A solenoid valve for dry air and nitrogen has a plunger that must move without touching its tube. Two of these springs, 1.2 mm apart, guide it and push it shut.

- Inner fixing: flat against a plunger collar 8.8 mm across, round a 7.5 mm body.
- Outer fixing: flat on a ledge of 13.4 mm bore, inside a 14.85 mm recess on the same axis. Only the ring between collar and ledge is free to flex.
- Force: 0.23 N from each spring at 0.2 mm deflection, the shut position.
- Travel: a further 0.3 mm, so 0.5 mm in all, cycled continuously while the valve regulates.
- Magnet: at 0.33 mm deflection it can spare 0.87 N for the pair.
- Sideways: stiff enough to keep the plunger's 0.25 mm clearance in any attitude.
- Surroundings: -10 to 70 °C.
- Quantity: 6,000 a year.

Each spring needs 0.23 / 0.2 = 1.15 N/mm along the axis, yet must be stiff across it. A flat disc with three curved arms does both: axial movement bends the thin sheet, while side load works along the arms and on their 1 mm width.

The disc is laser-cut from 0.12 mm 301 spring steel, 14.8 mm across with a 7.55 mm hole, to locate in the recess and on the plunger. Slits 0.4 mm wide run at 5 and 6.4 mm radius, joined by short radial cuts. They stay 0.4 mm clear of the collar and 0.1 mm clear of the ledge, so the fixings do not shorten the arms.

An arm is 8.8 mm long between slits, about 9.5 mm allowing for its roots. Three give 3 x 12 x 190,000 x 0.000144 / 9.5³ = 1.15 N/mm. Sheet of 0.15 mm would nearly double that, and the pair would need 1.5 N at 0.33 mm, beyond the magnet.

At 0.5 mm, bending stress is 3 x 190,000 x 0.12 x 0.5 / 8.8² = 440 MPa, well below hard 301's yield; endurance is to be tested.

The part in FreeCAD (millimetres):

```python
"""Flat spring. Three curved arms: 1.15 N/mm along the axis, 500 across. One on each side of the collar holds the plunger 0.25 clear of its tube.
Drawn free: the collar lifts both hubs by 0.2 with the valve shut."""

import math

import FreeCAD as App
import Part
from FreeCAD import Vector

SPRING_D, SPRING_T, SPRING_HOLE, SLIT_W, SLIT_RADII, SLIT_ARC = 14.8, 0.12, 7.55, 0.4, (5, 6.4), 102

inner, outer = SLIT_RADII
h = SLIT_W / 2


def polar(radius, angle, along=0):
    """Point at a radius and angle, moved along the tangent."""
    a = math.radians(angle)
    return Vector(radius * math.cos(a) - along * math.sin(a),
                  radius * math.sin(a) + along * math.cos(a), 0)


def arc(a, b, c):
    return Part.Arc(a, b, c).toShape()


# Each slit: an inner arc, a radial step and an outer arc, with round ends
step_in = Vector(inner, h, 0)
step_in_end = Vector(math.sqrt((outer - h) ** 2 - h ** 2), h, 0)
step_out = Vector(outer, -h, 0)
step_out_end = Vector(math.sqrt((inner + h) ** 2 - h ** 2), -h, 0)
q = h * math.sqrt(0.5)

slit_wire = Part.Wire([
    Part.makeLine(step_in, step_in_end),
    arc(step_in_end, polar(outer - h, SLIT_ARC / 2), polar(outer - h, SLIT_ARC)),
    arc(polar(outer - h, SLIT_ARC), polar(outer, SLIT_ARC, h), polar(outer + h, SLIT_ARC)),
    arc(polar(outer + h, SLIT_ARC), polar(outer + h, SLIT_ARC / 2), polar(outer + h, 0)),
    arc(polar(outer + h, 0), Vector(outer + q, -q, 0), step_out),
    Part.makeLine(step_out, step_out_end),
    arc(step_out_end, polar(inner + h, -SLIT_ARC / 2), polar(inner + h, -SLIT_ARC)),
    arc(polar(inner + h, -SLIT_ARC), polar(inner, -SLIT_ARC, -h), polar(inner - h, -SLIT_ARC)),
    arc(polar(inner - h, -SLIT_ARC), polar(inner - h, -SLIT_ARC / 2), polar(inner - h, 0)),
    arc(polar(inner - h, 0), Vector(inner - q, q, 0), step_in),
])
slit = Part.Face(slit_wire).extrude(Vector(0, 0, SPRING_T))

result = Part.makeCylinder(SPRING_D / 2, SPRING_T)
result = result.cut(Part.makeCylinder(SPRING_HOLE / 2, SPRING_T))
for angle in (0, 120, 240):
    result = result.cut(slit.rotated(Vector(0, 0, 0), Vector(0, 0, 1), angle))

Part.show(result)
```
